This block holds the cord adjusters on the forearm cuff of a wrist-driven prosthetic hand. Datum: the stop on the cuff, x rearward from it, z outward from the cuff's surface.
- Dovetail rail from x = 0 to 37: 7.6 mm wide at the foot, 10.4 mm at the head, 2.6 mm high, upright for 0.6 mm at foot and head. The block slides on from the rear.
- A sprung catch stands behind it at x = 31.2.
- The stop is 12.4 mm wide and 2.6 mm high.
- Three square adjuster pins, 5 × 5 × 31 mm, lie side by side at z = 7, 7 mm apart. Each must slide lengthwise without turning, with its nose 7 mm ahead of the stop and 4 mm of travel rearward.
- A 2.9 × 16 mm screw with a 5.5 mm head pulls each pin from behind.
- Pull toward the stop in a pinch: 67 N on one pin, 100 N in all.
- Room: 30 mm wide and 14 mm high, under a sleeve.
- 40 a year, used indoors.

Three pins must slide straight while their screws pull against the rear of the block. A printed PLA block does this in one piece. It stands on its rear wall while printing, so the guides and dovetail are upright and need no support.

The guides are 5.4 mm square, 0.2 mm clear of the pins on each side, and leave 1.6 mm walls between them. They are open at the front and closed by a 3 mm rear wall with 3.2 mm screw holes. Under a 5.5 mm head about 15.7 mm² bears, so 67 N gives 4.3 MPa.

The length is 31 mm, which leaves 0.2 mm before the catch. At 25 × 11.6 mm the section keeps 1.5 mm between guides and dovetail and about 2 mm over the guides. The dovetail groove has 0.2 mm of play a side and runs right through, so the block's front face meets the stop. Outer corners are rounded by 4 mm for the sleeve.

The model, in build123d:

```python
"""Tensioner block. In the cuff's frame: x runs forward from the wrist axis and outward is -z.
The stop's face is at x = -29 and the cuff's surface at z = -22.5."""

from build123d import *

PLAY = 0.2  # a side, between printed faces that slide or turn
KEY_PLAY = 0.1  # between faces that only lie on each other
LEAD_IN = 0.4
BAR_CLEAR = 3.2
CUFF_WALL = 3
CUFF_DEPTH = 19.5
CUFF_TOP = -CUFF_DEPTH - CUFF_WALL
RAIL_FOOT = 7.6
RAIL_HEAD = 10.4
RAIL_HIGH = 2.6
RAIL_LAND = 0.6  # upright at the foot and head of each flank, so that neither rail nor block has a knife edge
BLOCK_FRONT, BLOCK_LENGTH, BLOCK_WIDTH, BLOCK_HIGH, BLOCK_ROUND, BLOCK_WALL = -29, 31, 25, 11.6, 4, 3
BLOCK_REAR = BLOCK_FRONT - BLOCK_LENGTH
DRAW_PIN = 5
DRAW_PITCH = 7
DRAW_HIGH = 7


def cross_plane(x):
    """Sketches on it read (y, z); it faces +x."""
    return Plane.YZ.offset(x)


def dovetail(x, more=0.0):
    with BuildSketch(cross_plane(x)) as section:
        foot, head, crest = RAIL_FOOT / 2 + more, RAIL_HEAD / 2 + more, CUFF_TOP - RAIL_HIGH
        flank = [(foot, CUFF_TOP), (foot, CUFF_TOP - RAIL_LAND), (head, crest + RAIL_LAND), (head, crest - more)]
        Polygon(*[(-y, z) for y, z in flank], *flank[::-1], align=None)
    return section.sketch.face()


DRAW_LANES = [(y * DRAW_PITCH, CUFF_TOP - DRAW_HIGH) for y in (1, 0, -1)]  # thumb; index and middle; ring and little finger

with BuildPart() as box:
    with BuildSketch(cross_plane(BLOCK_REAR)):
        with Locations((0, CUFF_TOP - KEY_PLAY - BLOCK_HIGH / 2)):
            RectangleRounded(BLOCK_WIDTH, BLOCK_HIGH, BLOCK_ROUND)
    extrude(amount=BLOCK_LENGTH)
    chamfer(box.edges().group_by(Axis.X)[0] + box.edges().group_by(Axis.X)[-1], LEAD_IN)
    extrude(dovetail(BLOCK_REAR, PLAY), amount=BLOCK_LENGTH, dir=(1, 0, 0), mode=Mode.SUBTRACT)
    with BuildSketch(cross_plane(BLOCK_REAR + BLOCK_WALL)):
        with Locations(DRAW_LANES):
            Rectangle(DRAW_PIN + 2 * PLAY, DRAW_PIN + 2 * PLAY)
    extrude(amount=BLOCK_LENGTH, mode=Mode.SUBTRACT)
    with BuildSketch(cross_plane(BLOCK_REAR)):
        with Locations(DRAW_LANES):
            Circle(BAR_CLEAR / 2)
    extrude(amount=BLOCK_WALL, mode=Mode.SUBTRACT)

result = box.part
```
